This is the left wall of a housing, one of 50 a year, that stands indoors on a press frame and carries half of about 13 kg. With x from the middle, y rearward from the ram's axis and z from the frame's top, the outline shared with its neighbours is x −134 up to z 49 and x −149 up to z 414; a removable front meets it at y −29, with a joining strip behind the seam to y −17, and a removable back at y 283.5. The frame has M5 threads at x −121, y 0, 125 and 250; the back takes M3 screws at x −136, z 85, 230 and 375, and a roof lid takes them at x −136, y −17 and 61. Grease points inside must be reached at y 0, z 18; y 0, z 271; and y −6, z 287.

One sheet of 1.5 mm DC01 can be wall, foot and flanges together. It is laser cut and folded: a 22 mm foot turned in on the frame, the 15 mm step at z 49, and 22 mm lips at roof and back. The back lip stops 5 mm short of the neighbouring bends, with slits beside it, so that it folds freely.

Thin sheet holds no thread, so the lips take pressed-in M3 nuts in 4.2 mm holes. The foot has 5.5 mm clearance holes for the frame's M5 screws.

The two upper grease points share one hatch, 100 mm square. It begins at y −13, only 4 mm behind the joining strip, because the points lie so far forward. Four more nuts round it hold a cover. The low point gets a 22 mm hole that a plug can close.

The sheet is too large to tumble, so its edges are brushed to a 0.3 mm break. On the outline alone, it would leave sharp laser-cut edges round the hatch, through which a hand reaches the grease points. So the hatch's rim has the same 0.3 mm break on both faces.

The model, in CadQuery:

```python
"""Left head side. x runs from the middle and z from the frame's top, but y = 0 lies 65 mm behind the ram's axis."""

import cadquery as cq

CLEAR = {3: 3.4, 4: 4.5, 5: 5.5, 6: 6.6, 8: 9, 10: 11, 12: 13.5}
CLINCH = {3: (4.2, 6.3, 1.5), 4: (5.4, 7.9, 2), 6: (8.7, 11, 4)}  # self-clinching nuts: hole, across, high
CLINCH_HOLE = {m: sizes[0] for m, sizes in CLINCH.items()}
SHEET = 1.5
BEND_RELIEF = 2
BRUSHED = 0.3  # the laser-cut edges of outline and hatch are broken by this much
TUBE = 40
CASTER_H = 102
PAD_T = 20
OPENING_H = 422
TOP_T = 8
POST_Z = CASTER_H + PAD_T
SILL_Z = POST_Z + TUBE
LINTEL_Z = SILL_Z + OPENING_H
TOP_Z = LINTEL_Z + TUBE
BENCH_Z = TOP_Z + TOP_T
FRAME_H = 584
AXIS_Y = -65
FRAME_TOP = BENCH_Z + FRAME_H
OVERTRAVEL = 5
FLANGE_T = 30
GREASE_H = 18
BARREL_L = 293
GUIDE_H = 20
NUT_FLANGE_T = 12
HOUSING_SPIGOT = 5
CAP_T = 9.5
CAP_GAP = 0.5  # between the ram drive's bearing cap and bearing housing, above the grease points
TOP_BUMPER_H = 12
TOP_BUMPER_SUNK = 2
BARREL_Z = FRAME_TOP + FLANGE_T
HOUSING_Z = BARREL_Z + BARREL_L
CAP_Z = HOUSING_Z - HOUSING_SPIGOT - CAP_GAP - CAP_T
TOP_BUMPER_Z = CAP_Z + TOP_BUMPER_SUNK - TOP_BUMPER_H
NUT_Z = TOP_BUMPER_Z - OVERTRAVEL - NUT_FLANGE_T
GUIDE_Z = NUT_Z - GUIDE_H
HEAD_W = 298
HEAD_H = 414
HEAD_BACK_Y = 220
SEAM_Y = -94
SKIRT_W = 268
SKIRT_H = 49
HEAD_LIP = 22
BACK_LIP_SHORT = 8
HEAD_FOOT_X, HEAD_FOOT_Y = 121, (-65, 60, 185)
SERVICE_W = 100
SERVICE_R = 6
SERVICE_Y = -28
SERVICE_PITCH = (80, 122)
GREASE_WAY_D = 22
BACK_SCREW_IN, BACK_SCREW_H = 13, (85, 230, 375)
ROOF_SCREW_Y = (-82, -4)

PORT_Z = (NUT_Z + NUT_FLANGE_T / 2 + GUIDE_Z + GUIDE_H / 2) / 2  # midway between the two nipples

half, skirt = HEAD_W / 2, SKIRT_W / 2
end = HEAD_BACK_Y - SHEET
inner, outer = SHEET, 2 * SHEET  # bend radii
relief_depth = 2 * SHEET + 1  # a relief runs just past the bend
lip = (SKIRT_H + BACK_LIP_SHORT, HEAD_H - BACK_LIP_SHORT)


def is_thickness(edge):
    """An edge that runs straight through the sheet."""
    return abs(edge.Length() - SHEET) < 0.01


# From the frame up to the roof: the skirt, the step and the wall
side = (
    cq.Workplane("XZ", origin=(0, SEAM_Y, 0))
    .moveTo(HEAD_LIP - skirt, 0)
    .lineTo(outer - skirt, 0)
    .tangentArcPoint((-outer, outer))
    .lineTo(-skirt, SKIRT_H - inner)
    .tangentArcPoint((-inner, inner))
    .lineTo(outer - half, SKIRT_H)
    .tangentArcPoint((-outer, outer))
    .lineTo(-half, HEAD_H - outer)
    .tangentArcPoint((outer, outer))
    .lineTo(HEAD_LIP - half, HEAD_H)
    .lineTo(HEAD_LIP - half, HEAD_H - SHEET)
    .lineTo(outer - half, HEAD_H - SHEET)
    .tangentArcPoint((-inner, -inner))
    .lineTo(SHEET - half, SKIRT_H + outer)
    .tangentArcPoint((inner, -inner))
    .lineTo(-skirt - inner, SKIRT_H + SHEET)
    .tangentArcPoint((outer, -outer))
    .lineTo(SHEET - skirt, outer)
    .tangentArcPoint((inner, -inner))
    .lineTo(HEAD_LIP - skirt, SHEET)
    .close()
    .extrude(SEAM_Y - end)
)

# Back lip, with a bend relief above and below it
relief = cq.Workplane("XY", origin=(-half, end - relief_depth, lip[0] - BEND_RELIEF)).box(
    SHEET, relief_depth, lip[1] - lip[0] + 2 * BEND_RELIEF, centered=False
)
back_lip = (
    cq.Workplane("XY", origin=(0, 0, lip[0]))
    .moveTo(-half, end - HEAD_LIP)
    .lineTo(-half, end - outer)
    .tangentArcPoint((outer, outer))
    .lineTo(HEAD_LIP - half, end)
    .lineTo(HEAD_LIP - half, end - SHEET)
    .lineTo(outer - half, end - SHEET)
    .tangentArcPoint((-inner, -inner))
    .lineTo(SHEET - half, end - HEAD_LIP)
    .close()
    .extrude(lip[1] - lip[0])
)
side = side.cut(relief).union(back_lip)

# Service opening; a hand reaches through it, so it is cut before the edges are broken
service_at = cq.Workplane("YZ", origin=(-half, SERVICE_Y, PORT_Z - FRAME_TOP))
service = service_at.rect(SERVICE_W, SERVICE_W).extrude(SHEET).edges("|X").fillet(SERVICE_R)
side = side.cut(service)

# The square edges along both faces of the sheet
side = (
    side.faces()
    .filter(lambda f: any(is_thickness(e) for e in f.Edges()))
    .edges()
    .filter(lambda e: not is_thickness(e))
    .chamfer(BRUSHED)
)

# Screw holes in the foot, the back lip and the roof lip
feet = (
    cq.Workplane("XY")
    .pushPoints([(-HEAD_FOOT_X, y) for y in HEAD_FOOT_Y])
    .circle(CLEAR[5] / 2)
    .extrude(SHEET)
)
back_holes = (
    cq.Workplane("XZ", origin=(0, end, 0))
    .pushPoints([(BACK_SCREW_IN - half, h) for h in BACK_SCREW_H])
    .circle(CLINCH_HOLE[3] / 2)
    .extrude(SHEET)
)
roof_holes = (
    cq.Workplane("XY", origin=(0, 0, HEAD_H))
    .pushPoints([(BACK_SCREW_IN - half, y) for y in ROOF_SCREW_Y])
    .circle(CLINCH_HOLE[3] / 2)
    .extrude(-SHEET)
)
side = side.cut(feet).cut(back_holes).cut(roof_holes)

# Holes for the service cover's screws, and the way to the grease nipple
service_holes = (
    cq.Workplane("YZ", origin=(-half, SERVICE_Y, PORT_Z - FRAME_TOP))
    .rect(*SERVICE_PITCH, forConstruction=True)
    .vertices()
    .circle(CLINCH_HOLE[3] / 2)
    .extrude(SHEET)
)
grease_way = (
    cq.Workplane("YZ", origin=(-skirt, AXIS_Y, GREASE_H))
    .circle(GREASE_WAY_D / 2)
    .extrude(SHEET)
)

result = side.cut(service_holes).cut(grease_way)
```
